Design the door of a hosed-down switch box, 3,000 a year. Datum: the box's outer left, bottom and back faces.

The sealing rim is at z 215 and runs from x 0 to 425 and y 0 to 700. A foam gasket, 16 wide and 6 thick, goes on the door and must be squeezed to 4.

Hinge pins stand at x -5, z 196, centred at y 80 and 610. Their leaves, 54 long, offer a strip 10.5 wide from z 201.5 to 212, with its outer face at x -3.

Draw latches on the right wall sit at the same heights. Their hooks are 45 wide and pull toward the back, 7 to 14 mm outside the wall, on a face that rises from z 187 to 190. Allow 400 N each, an estimate from the gasket.

With the switch off, its three blades end at y 499, about 35 mm behind the door, at x 180, 255 and 330. They must be visible through two clear panes, 94 wide and 92 high, each held by four 2.9 mm screws on 66 x 76 centres.

Hot detergent and a gasket call for a stiff sheet without paint: stainless 304, 1.5 mm, cut by laser and folded. No press tool is needed.

The inner face lies at z 219, which leaves the gasket its 4 mm. All four edges turn back 17 mm, with 3 mm of play round the box. They stiffen the sheet, shed water past the rim and give the hinge leaves a face to be welded to. The corners are welded shut.

Two lips, 50 wide, reach out for the hooks. They lean 20 degrees toward the door's face, so the pull draws a hook inward and it can't slip off. At 400 N, about 7 mm from the fold, a lip sees 400 x 6.8 / (50 x 1.5² / 6) = 145 MPa, below the yield of 304.

The windows are 78 x 57. Panes 94 wide can't sit closer than 94 mm, centre to centre; I set them 102 apart. The middle and right blades then fall on the two edges of the right window and are best seen at a slight angle.

The part in FreeCAD (millimetres):

```python
"""Door. x and y run from the box's datum, but z = 0 is the door's inner face, 219 mm from the box's back.
LIP_Z, DOOR_Z and lip_face() count from the box's back."""

from math import cos, radians, sin, tan
import FreeCAD as App
import Part
from FreeCAD import Vector

T = 1.5  # stainless sheet, bent with one thickness as the inside radius
W, H, D = 425, 690, 215
DRIP_LIP = 10
SEAM = 0.2
DOOR_GAP = 3
DOOR_Z = D + 4
DOOR_EDGE = 17
FITTING_Y = (H / 2 - 265, H / 2 + 265)  # hinges and latches
LIP_W, LIP_Z, LIP_OUT, LIP_SLOPE = 50, 186, 14, 13
LIP_RAKE = 20  # the lips lean toward the door's face, so the latch hooks can't slip off
WINDOW_X, WINDOW_Y, WINDOW, WINDOW_SCREWS = (191, 293), 500, (78, 57), (66, 76)


def path(*points):
    """Straight edges through (x, z) points."""
    return Part.makePolygon([Vector(x, 0, z) for x, z in points]).Edges


def bend(x, z, radius, start, end):
    """An arc around (x, z), from one angle to the other."""
    angles = [radians(angle) for angle in (start, (start + end) / 2, end)]
    return Part.Arc(*[Vector(x + radius * cos(t), 0, z + radius * sin(t)) for t in angles]).toShape()


def channel(a, b, length):
    """The door's plate from a to b, with a flange bent down at each end."""
    edges = [
        *path((a - 2 * T, -DOOR_EDGE), (a - 2 * T, -T)),
        bend(a, -T, 2 * T, 180, 90),
        *path((a, T), (b, T)),
        bend(b, -T, 2 * T, 90, 0),
        *path((b + 2 * T, -T), (b + 2 * T, -DOOR_EDGE), (b + T, -DOOR_EDGE), (b + T, -T)),
        bend(b, -T, T, 0, 90),
        *path((b, 0), (a, 0)),
        bend(a, -T, T, 90, 180),
        *path((a - T, -T), (a - T, -DOOR_EDGE), (a - 2 * T, -DOOR_EDGE)),
    ]
    return Part.Face(Part.Wire(edges)).extrude(Vector(0, length, 0))


def slab(x0, x1, y0, y1, z0, z1):
    return Part.makeBox(x1 - x0, y1 - y0, z1 - z0, Vector(x0, y0, z0))


def lip_face(out):
    """z of the face that a latch hook pulls on, so far out from the right wall."""
    return LIP_Z - T / 2 + T / 2 / cos(radians(LIP_RAKE)) + (out - DOOR_GAP - T / 2) * tan(radians(LIP_RAKE))


x0, x1, y0, y1 = T - DOOR_GAP, W + DOOR_GAP - T, T - DOOR_GAP, H + DRIP_LIP + DOOR_GAP - T
lip = LIP_Z - DOOR_Z - T / 2

# the plate with its left and right flanges, then with its lower and upper ones
sides = channel(x0, x1, y1 - y0)
sides.translate(Vector(0, y0, 0))
ends = channel(y0, y1, x1 - x0)
ends.rotate(Vector(0, 0, 0), Vector(0, 0, 1), 90)
ends.translate(Vector(x1, 0, 0))
door = sides.fuse(ends)

for y in (y0 - 2 * T, y1 + T):  # the edges are welded at the corners; the bead is left off
    door = door.fuse(slab(x0 - 2 * T, x1 + 2 * T, y, y + T, -DOOR_EDGE, -T))
for x in (x0 - 2 * T, x1 + T):
    door = door.fuse(slab(x, x + T, y0 - T + SEAM, y1 + T - SEAM, -DOOR_EDGE, -T))

a, b = LIP_W / 2, LIP_W / 2 + LIP_SLOPE
rake_sin, rake_cos = sin(radians(LIP_RAKE)), cos(radians(LIP_RAKE))
wall_in, wall_out = x1 + T, x1 + 2 * T
# centre of the lip's bend
bend_x = wall_out + T
bend_z = lip_face(bend_x - W) - DOOR_Z + T / rake_cos
# the lip's square end
tip_top, tip_bottom = W + LIP_OUT - T / 2 * rake_sin, W + LIP_OUT + T / 2 * rake_sin

for y in FITTING_Y:  # lips for the latches
    corners = [(y - b, -DOOR_EDGE), (y - a, lip + 4), (y + a, lip + 4), (y + b, -DOOR_EDGE), (y - b, -DOOR_EDGE)]
    tab = Part.Face(Part.makePolygon([Vector(wall_in, v, z) for v, z in corners])).extrude(Vector(T, 0, 0))
    edges = [
        *path((wall_in, lip + 5), (wall_in, bend_z)),
        bend(bend_x, bend_z, 2 * T, 180, 270 + LIP_RAKE),
        *path(
            (bend_x + 2 * T * rake_sin, bend_z - 2 * T * rake_cos),
            (tip_bottom, lip_face(tip_bottom - W) - DOOR_Z - T / rake_cos),
            (tip_top, lip_face(tip_top - W) - DOOR_Z),
            (bend_x + T * rake_sin, bend_z - T * rake_cos),
        ),
        bend(bend_x, bend_z, T, 270 + LIP_RAKE, 180),
        *path((wall_out, bend_z), (wall_out, lip + 5), (wall_in, lip + 5)),
    ]
    hook = Part.Face(Part.Wire(edges)).extrude(Vector(0, LIP_W, 0))
    hook.translate(Vector(0, y - a, 0))
    door = door.fuse(tab).fuse(hook)

for x in WINDOW_X:
    width, height = WINDOW
    window = slab(x - width / 2, x + width / 2, WINDOW_Y - height / 2, WINDOW_Y + height / 2, 0, T)
    upright = [edge for edge in window.Edges if abs(edge.tangentAt(edge.FirstParameter).z) > 0.9]
    door = door.cut(window.makeFillet(7, upright))
    for dx in (-WINDOW_SCREWS[0] / 2, WINDOW_SCREWS[0] / 2):
        for dy in (-WINDOW_SCREWS[1] / 2, WINDOW_SCREWS[1] / 2):
            door = door.cut(Part.makeCylinder(1.7, T, Vector(x + dx, WINDOW_Y + dy, 0)))

result = door.removeSplitter()
Part.show(result)
```
